The upright ram of a gantry is a hollow aluminium profile with cables inside. Its upper end must be closed against swarf and dripping coolant.

From the ram's axis:
- The profile is 210 mm square. Its front corners are cut off at 45° over 36 mm.
- At the rear corners it is stepped in by 25 mm, from 60 mm off the middle outward. Rails and a stop fill these steps.
- Small grooves, 8 mm deep, run up its front and sides and are open at the top.
- Two M8 threads, 16 mm deep, lie 72 mm forward and 72 mm to each side.
- Cables leave through the front wall, not the top.
- Nothing may stick out past the profile, or above it by more than 10 mm.

The ram moves at 1.1 m/s. One per gantry, 20 a year.

The lid only keeps dirt out, and it rests on the profile's walls all round. A flat 3 mm sheet of 6061 is stiff enough, and it is the same kind of metal as the ram, so wet coolant starts no galvanic corrosion between them.

Its outline follows the ram's, with the cut front corners and the stepped rear ones. So it never sticks out, and the stop beside it can come off on its own. It does not follow the small grooves: the plain edge runs across them and closes their ends too.

Two 9 mm holes take button-head M8 screws, whose heads add 4.4 mm. With the sheet that makes 7.4 mm above the ram. The shape is only an outline and two holes, so the laser finishes it, and anodising protects the edges.

CAD program (FreeCAD, mm):

```python
"""Ram lid."""

import FreeCAD as App
import Part
from FreeCAD import Vector

Z = Vector(0, 0, 1)
BOTH = (-1, 1)
CLEAR = {4: 4.5, 5: 5.5, 6: 6.6, 8: 9, 10: 11, 12: 13.5, 16: 17.5, 24: 26}
RAIL_T = 25
RAIL_H = 75
RAM_W = 210
RAM_BEVEL = 36
Z_RAIL_EDGE = 135
RAM_CORES = [(x, i * y) for x, y in ((-58, 82), (72, 72)) for i in BOTH]
RAM_LID_T = 3


def drill(shape, d, spots, face, depth):
    """Holes that go in at the spots; face is the way that the surface looks."""
    return shape.cut([Part.makeCylinder(d / 2, depth, spot, face * -1) for spot in spots])


def ram_outline():
    half, seat, back = RAM_W / 2, RAIL_T - RAM_W / 2, Z_RAIL_EDGE - RAIL_H
    flat = half - RAM_BEVEL
    points = [(-half, back), (seat, back), (seat, half), (flat, half), (half, flat)]
    return points + [(x, -y) for x, y in points[::-1]]


points = [Vector(x, y, 0) for x, y in ram_outline()[::-1]]
lid = Part.Face(Part.makePolygon(points + points[:1])).extrude(Z * RAM_LID_T)
lid = drill(lid, CLEAR[8], [Vector(x, y, 0) for x, y in RAM_CORES[2:]], Z * -1, RAM_LID_T)

result = lid
Part.show(result)
```
